This part closes the second stage of an oil-sealed rotary vane pump and carries the rotor's free end. 30 a year.

Datum: rotor axis, at the stator's end face; y up, mm.

- Stator: grey iron, 104 wide, from y -60 to 50. Its bore is 80 across, centred at y -8, and 24 long.
- Rotor: steel, 64 across, with its end 0.04 from this part. Its journal, 19.96 across, reaches 13 beyond the stator.
- Four M8 screws pass through at (±42, 40) and (±34, -48) and clamp the whole stack.
- Two 6 mm dowels at (±46, -8) locate it. They stay in this part and slide in the stator's holes.
- Up to 1 bar acts across the stage at 1,400 rpm.
- It lies under oil at about 70 °C.
- Room for part and screw heads: 35 behind the stator.

The face is the stage's end wall, where the rotor runs on an oil film 0.04 thick and the vanes slide, so flatness and equal expansion decide. Grey iron matches the stator's growth at 70 °C and runs well against an oiled steel journal, so no bush is needed.

The plate is milled to the stator's outline and both faces are ground. The 20 mm bearing is reamed together with the dowel holes, because the dowels alone set the rotor's place in the eccentric bore.

At 14 thick it supports the journal's full 13. Half the rotor's air load is 64 x 24 x 0.1 / 2 = 77 N, or 0.3 MPa on the bearing. The bore runs right through, so the surrounding oil reaches the journal from outside.

The dowel holes are 5.985 across for a press fit and blind: reamed 7 deep, drilled to 8. That leaves 6 of iron behind them, and no leak path. Screw holes are 9.

The part in build123d (millimetres):

```python
"""End plate."""

from build123d import *

RIGHT = (1, 0, 0)
AFT = (0, 1, 0)
UP = (0, 0, 1)
DOWN = (0, 0, -1)
HANG = (Align.CENTER, Align.CENTER, Align.MAX)
REAM_STOCK = 0.2
CLEAR = {3: 3.4, 4: 4.5, 5: 5.5, 6: 6.6, 8: 9, 10: 11}
PUMP_JOURNAL = 20
ECCENTRIC = 8
END_T = 14
CELL_TOP, CELL_SIDE = 50, 52
CELL_OUTLINE = ((40, -60), (CELL_SIDE, -25), (CELL_SIDE, 46), (48, CELL_TOP))
CELL_SCREWS, CELL_DOWELS = ((-42, 40), (42, 40), (-34, -48), (34, -48)), ((-46, -ECCENTRIC), (46, -ECCENTRIC))
CELL_DOWEL = 6
CELL_DOWEL_DEEP = 7
CELL_PRESSED = CELL_DOWEL - 0.015


def at(point, way=UP, across=None):
    """A place whose z points along way, and its x along across."""
    return Plane(point, x_dir=across or (AFT if way[0] else RIGHT), z_dir=way).location


def both_sides(half):
    """A closed outline from its right half."""
    return [*half, *[(-x, y) for x, y in reversed(half)]]


def bore(d, depth):
    """A blind hole from each current place along its -z."""
    Cylinder(d / 2, depth, align=HANG, mode=Mode.SUBTRACT)


def reamed(d, depth):
    """A blind reamed hole, with the drilled one running on below it."""
    bore(d, depth)
    bore(round(d - REAM_STOCK, 1), depth + 1)


def dowel_places(z, way):
    """Of the two dowels in the face at z that looks this way."""
    return [at((x, y, z), way) for x, y in CELL_DOWELS]


def cell_block(length):
    """The outline that stators and plates share, with the holes for their four screws."""
    with BuildSketch() as outline:
        Polygon(*both_sides(CELL_OUTLINE), align=None)
        with Locations(*CELL_SCREWS):
            Circle(CLEAR[8] / 2, mode=Mode.SUBTRACT)
    extrude(outline.sketch, amount=length)


with BuildPart() as plate:
    cell_block(END_T)
    Hole(PUMP_JOURNAL / 2)
    with Locations(*dowel_places(0, DOWN)):
        reamed(CELL_PRESSED, CELL_DOWEL_DEEP)

result = plate.part
```
